- Fixes a pump's lead screw endways: one at each end, bearing on a ball bearing's inner ring through a shim ring.
- Lead screw: 8 mm outside, threaded.
- Shim: 8 x 11 x 1 mm. Its free face lies 1 mm inside the end plate's 16 mm bore, so the part starts in that bore.
- Beyond the plate's face, at the carriage's lowest place, a wheel of 15.3 mm comes close. Its centre is then 14.1 mm beside the screw's axis and 10.5 mm from the plate.
- The fitter sets the end play and locks the part from the side, with the plate already in place.
- Axial force: 100 N in work, 135 N at stall.
- 40 a year.

Two things bound this ring: the 16 mm bore it starts in and the wheel that passes beside it. At 14 mm across and 7 mm long it clears the bore by 1 mm all round and the wheel by about 0.9 mm.

The length also puts the locking screw where a key can reach it. One millimetre of the ring is hidden in the plate, so an M3 set screw at mid-length sits 2.5 mm outside.

I turn it from free-cutting steel. The wall is only 3 mm, and that is all the thread the screw gets, so I want steel there and not aluminium. The set screw ends flush and nothing catches the wheel.

The bore is 8.05 mm, which slides over the screw's crests and still keeps the end face square to the shim. The holding force at 135 N should be tried on the first pair. Blackening with a film of oil keeps rust off.

CAD program (OpenSCAD, mm):

```openscad
// Lock collar.

$fn = 96;

LEAD = 0.3;  // lead-in chamfer of seats and shaft ends
SCREW_D = 8;
LOCK_D = 14;
LOCK_L = 7;
TAP_D = 3;  // radial screw hole
eps = 0.01;

// The outside of a round piece with its edges broken, as (radius, z) corners.
function barrel(d, length, lead = LEAD) = [
    [d / 2 - lead, 0],
    [d / 2, lead],
    [d / 2, length - lead],
    [d / 2 - lead, length]
];

module tube(d, bore, length, lead = LEAD) {
    rotate_extrude()
        polygon(concat([[bore / 2, 0]], barrel(d, length, lead), [[bore / 2, length]]));
}

difference() {
    tube(LOCK_D, SCREW_D + 0.05, LOCK_L);

    // screw hole, from the +x side into the bore
    translate([LOCK_D / 2 + eps, 0, LOCK_L / 2])
        rotate([0, -90, 0])
            cylinder(d = TAP_D, h = LOCK_D / 2 + eps);
}
```
